Please design the dark pane round a touch screen on a microscope console. It should make screen and surround look like one surface, and hide two screw holes.

All sizes are from the centre of the screen. The pane lies on a flat plastic face that reaches 90 mm to each side, 141 mm down and 110 mm up, with 6 mm corners. The face has a window of 110 x 86 mm. The screen, 109 x 85 mm, comes through it and stands 1.5 mm proud of the face. The screw holes are 10 mm across, 50 mm to each side and 61 mm up.

Fingers slide from the screen onto the pane, and it is wiped with disinfectant. 500 a year.

The pane is a flat frame, so I cut it by laser from 2 mm black acrylic sheet. It needs no mould, and the colour goes right through, so cut edges are black too. Real glass would have to be ground and printed.

Laser cutting leaves stress along the edges, though, and disinfectant with alcohol in it would craze and crack them. So the sheet is cast, not extruded, and the cut panes are annealed before they are bonded on: two hours at 80 °C, then slow cooling.

At 2 mm it stands 0.5 mm above the screen and guards the screen's edge. The opening repeats the 110 x 86 mm window, with 1 mm corners. With square front edges, a finger that slides off the screen would run against a sharp step of 0.5 mm. So they have a 0.3 mm chamfer, round the opening and the outline, which leaves only 0.2 mm of the step upright. A standard 90° cutter mills it after the laser has cut the pane and before the pane is annealed.

The outline is 144 mm wide, 17 mm more than the opening on each side. It runs only 12 mm below the opening but 65 mm above it. The screw holes lie up there and must be covered, which takes 23 mm; the rest carries the black on to the top of the face. The top edge stops 2 mm short of the face's edge. The lower corners have a radius of 18 mm, the upper ones 2 mm.

It is bonded on. Reaching the screws means peeling it off, which is the price of a face without holes.

The part in build123d (millimetres):

```python
"""Console glass, of cast acrylic, annealed after cutting. The origin lies on the plastic face, 44 mm below the centre of the screen; y points up and z out of the face."""

import math
from build123d import *

ADD = Mode.ADD
CUT = Mode.SUBTRACT


def oblong(xs, ys, r=0):
    return [(xs[0], ys[0], r), (xs[1], ys[0], r), (xs[1], ys[1], r), (xs[0], ys[1], r)]


def both_ways(half):
    return -half, half


def level(z):
    return Plane.XY.offset(z)


def bends(corners, closed=True):
    """Lines and arcs through corners (x, y) or (x, y, radius)."""
    points, runs, edges = [Vector(*c[:2]) for c in corners], [], []
    for k, (corner, at) in enumerate(zip(corners, points)):
        if len(corner) < 3 or not corner[2]:
            runs.append((at, None, at))
            continue
        back, on = (points[k - 1] - at).normalized(), (points[(k + 1) % len(points)] - at).normalized()
        half = math.radians(back.get_angle(on)) / 2
        reach, rise = corner[2] / math.tan(half), corner[2] / math.sin(half) - corner[2]
        runs.append((at + back * reach, at + (back + on).normalized() * rise, at + on * reach))
    for k, (start, middle, end) in enumerate(runs):
        if middle is not None:
            edges.append(Edge.make_three_point_arc(start, middle, end))
        following = runs[(k + 1) % len(runs)][0]
        if (closed or k + 1 < len(runs)) and (following - end).length > 1e-6:
            edges.append(Edge.make_line(end, following))
    return Wire(edges)


def turn_sense(corners):
    return math.copysign(1, sum(a[0] * b[1] - b[0] * a[1] for a, b in zip(corners, corners[1:] + corners[:1])))


def outline(corners):
    return Face(bends(corners if turn_sense(corners) > 0 else corners[::-1]))


def pad(plane, corners, depth, taper=0, edge=0, both=False, mode=ADD):
    """An outline extruded from its plane, with draft and a rounded far edge."""
    with BuildPart() as feature:
        with BuildSketch(plane):
            add(outline(corners))
        extrude(amount=depth, taper=taper)
        if edge:
            fillet(feature.faces().filter_by(plane).sort_by(Axis(plane.origin, plane.z_dir))[-1].edges(), edge)
        if both:
            mirror(about=plane)
    add(feature.part, mode=mode)


def block(xs, ys, zs, r=0, mode=ADD):
    pad(level(min(zs)), oblong(sorted(xs), sorted(ys), r), abs(zs[1] - zs[0]), mode=mode)


SCREEN_Z, SCREEN = 44, (109, 85)

with BuildPart() as glass:
    pad(level(0), [(-72, -11, 18), (72, -11, 18), (72, 152, 2), (-72, 152, 2)], 2)
    block(both_ways(SCREEN[0] / 2 + 0.5), (SCREEN_Z - SCREEN[1] / 2 - 0.5, SCREEN_Z + SCREEN[1] / 2 + 0.5), (0, 2), 1, CUT)
    chamfer(glass.faces().sort_by(Axis.Z)[-1].edges(), 0.3)  # fingers slide from the screen over these edges

result = glass.part
```
